Design the idler of a robot joint's fast gear stage, three to a joint and 3,000 a year. It meshes with a 12-tooth sun, shifted 0.2 outward, and a fixed 78-tooth ring, module 0.6 and 25° pressure angle, with its centre 13.5 mm from theirs. It turns on a caged needle set 7.008 mm outside and 7 mm long, between two hardened washers of 8 mm outside that stand 7.2 mm apart; the ring's teeth lie from 0.7 to 6.5 mm above the front washer. The carrier's pocket round it is 21.6 mm wide. At peak it sees 550 N in each mesh and 1.1 kN on the needles, in grease.

Half the difference between ring and sun gives 33 teeth, and shifting them 0.2 inward sets the tips at 20.76 mm, 0.4 mm clear of the pocket.

Needles and ring want different widths. The ring is 5.8 mm wide, so the teeth are 5.4 mm and stay within it even when the planet floats. The needles are 7 mm long, so a hub of 8.8 mm diameter stands 0.8 mm out on each side and covers them. Its ends run on the washers and hold the toothed disc away from them.

It is turned and hobbed from 16MnCr5, as 550 N on this face means about 1,900 MPa against the small sun. The hub's wall is only 0.9 mm, so the case is kept to 0.25 mm. After hardening the bore is ground to 7.026 mm, which gives the needles 0.018 mm of play.

The part in build123d (millimetres):

```python
"""First planet."""

from collections import namedtuple
from math import acos, cos, degrees, pi, radians, sin, tan
from build123d import *

EDGE = 0.2
PIN_OVER = 0.008  # the needles run on a bought 4 mm dowel, which is m6 and so about this much oversize
FIRST_NEEDLES = (4, 7, 7)
FIRST_NEEDLE_PLAY = 0.018
Gear = namedtuple("Gear", "module teeth shift thinning pitch tip root")


def spur(module, teeth, shift, thinning):
    tip = module * (teeth + 2 + 2 * shift)
    return Gear(module, teeth, shift, thinning, module * teeth, tip, tip - 4.5 * module)


def stage(module, sun, planet, planet_thinning):
    """Sun, planet, and the gaps of the ring taken as teeth."""
    return spur(module, sun, SHIFT, THINNING), spur(module, planet, -SHIFT, planet_thinning), spur(module, sun + 2 * planet, -SHIFT, -THINNING)


PRESSURE_ANGLE = 25
SHIFT = 0.2  # outward on the suns, inward on planets and rings
THINNING = 0.025  # off each tooth
FIRST_SUN, FIRST_PLANET, FIRST_RING = stage(0.6, 12, 33, THINNING)
FIRST_WIDTH = FIRST_NEEDLES[2]
FIRST_FACE, FIRST_HUB_D = 5.4, 8.8  # a first planet's teeth are narrower than its hub
FIRST_PLANET_BORE = FIRST_NEEDLES[1] + PIN_OVER + FIRST_NEEDLE_PLAY
BODY_D = 96
FIRST_HUB = (FIRST_WIDTH - FIRST_FACE) / 2
FIRST_PLANET_OUTSIDE = [
    (FIRST_HUB_D, 0), (FIRST_HUB_D, FIRST_HUB), (FIRST_PLANET.tip, FIRST_HUB, EDGE), (FIRST_PLANET.tip, FIRST_HUB + FIRST_FACE, EDGE),
    (FIRST_HUB_D, FIRST_HUB + FIRST_FACE), (FIRST_HUB_D, FIRST_WIDTH)]
FIRST_PLANET_INSIDE = [(FIRST_PLANET_BORE, 0, EDGE), (FIRST_PLANET_BORE, FIRST_WIDTH, EDGE)]


def polar(radius, angle):
    return radius * cos(radians(angle)), radius * sin(radians(angle))


def half_section(outside, inside):
    """The face between two turned outlines, with their chamfers, to be revolved about Z."""
    corners = outside + inside[::-1]
    with BuildSketch(Plane.XZ) as section:
        Polygon(*[(d / 2, z) for d, z, *_ in corners], align=None)
        for d, z, size in (corner for corner in corners if len(corner) == 3):
            chamfer(section.vertices().sort_by_distance((d / 2, z, 0))[0], size)
    return section.sketch


def gear_outline(gear, tip_d, turn=0, crown=0):
    """Spur teeth out to tip_d, the first one on +X; each flank is two arcs through five points of the involute, and ends crown below a rounded tip."""
    pressure = radians(PRESSURE_ANGLE)
    base, root, tip = gear.pitch * cos(pressure) / 2, gear.root / 2, tip_d / 2
    at_base = (pi / 2 + 2 * gear.shift * tan(pressure) - gear.thinning / gear.module) / gear.teeth + tan(pressure) - pressure
    start = max(base, root)
    radii = [start + (tip - crown - start) * (k / 4) ** 2 for k in range(5)]
    flank = [(r, degrees(at_base - tan(acos(base / r)) + acos(base / r))) for r in radii]
    foot, land, pitch = flank[0][1], flank[-1][1], 360 / gear.teeth
    with BuildLine() as tooth:
        for side in (-1, 1):
            if root < base:
                Line(polar(root, side * foot), polar(base, side * foot))
            for stretch in (flank[:3], flank[2:]):
                ThreePointArc(*[polar(r, side * half) for r, half in stretch])
        ThreePointArc(polar(tip - crown, -land), (tip, 0), polar(tip - crown, land))
        CenterArc((0, 0), root, foot, pitch - 2 * foot)
    with BuildSketch() as outline:
        make_face([edge.rotate(Axis.Z, turn + k * pitch) for k in range(gear.teeth) for edge in tooth.edges()])
    return outline.sketch


gear = FIRST_PLANET
outside = FIRST_PLANET_OUTSIDE
inside = FIRST_PLANET_INSIDE

with BuildPart() as wheel:
    revolve(half_section(outside, inside), Axis.Z)
    extrude(gear_outline(gear, gear.tip + EDGE / 2), amount=BODY_D, dir=(0, 0, 1), both=True, mode=Mode.INTERSECT)

result = wheel.part
```
